A servo's 6.0 mm acetal output shaft needs an upper bearing in a roof of glass-filled nylon. Taking the shaft's collar as z 0, the roof's 8.61 mm bore runs from z 0.95 to a floor at z 3.15 mm, and the bearing is shut in between that floor and the collar. The shaft swings ±90° at up to about 85 rpm, greased, and presses sideways with up to 76 N at stall; 200,000 a year, fitted by hand over the shaft before the roof goes on.

Left to run in the roof itself, the shaft would rub on glass fibres. A plain acetal ring gives it a smooth greased surface, and moulding makes the ring in one shot.

It is 3.0 mm high in a 3.15 mm space, so the shaft can rise by 0.15 mm. With the bore's lead-in taken off, the bearing length is 2.7 mm and the pressure 76 / (6 × 2.7) = 4.7 MPa, low for slow swinging.

The bore is 6.08 mm. The 0.08 mm of play allows for swelling and for a roof that sits slightly off the shaft's line. Outside, 8.6 mm leaves 0.01 mm in the roof, a push fit by hand.

The upper outer edge is chamfered 0.3 mm to find the roof's bore, and the lower end of the bore to find the shaft. The gate is on the lower rim, which stays below the roof's bore, so its scar cannot spoil the fit.

The model, in build123d:

```python
"""Output bush. A plain ring, slipped over the shaft and shut in between its collar and the floor of the roof's bore.

Here z 0 is the ring's lower face, 0.15 mm above the collar when the ring is up against that floor.
"""

import math
from build123d import *

DRAFT = 0.6
LEAD_IN = 0.3
JOURNAL_PLAY = 0.08
SHAFT_D = 6.0
BUSH_D = 8.6
BUSH_H = 3.0


def lean(height):
    """How far a drafted wall moves in over that height."""
    return abs(height) * math.tan(math.radians(DRAFT))


def turned(profile, places=((0, 0),), mode=Mode.ADD):
    """A round feature about an upright axis at each place; the profile is (diameter, z) from one end to the other."""
    for x, y in places:
        with BuildSketch(Plane.XZ) as section:
            Polygon((0, profile[0][1]), *[(d / 2, z) for d, z in profile], (0, profile[-1][1]), align=None)
        revolve((Pos(x, y) * section.sketch).faces(), Axis((x, y, 0), (0, 0, 1)), mode=mode)


def seat(d, mouth, floor, places=((0, 0),), tapered=False):
    """A bore with a lead-in at its mouth; one that fits has no draft."""
    step = math.copysign(LEAD_IN, floor - mouth)
    turned([(d + 2 * LEAD_IN, mouth), (d, mouth + step), (d - 2 * tapered * lean(floor - mouth), floor)], places, Mode.SUBTRACT)


with BuildPart() as bush:
    turned([(BUSH_D, 0), (BUSH_D, BUSH_H - LEAD_IN), (BUSH_D - 2 * LEAD_IN, BUSH_H)])
    seat(SHAFT_D + JOURNAL_PLAY, 0, BUSH_H)

result = bush.part
```
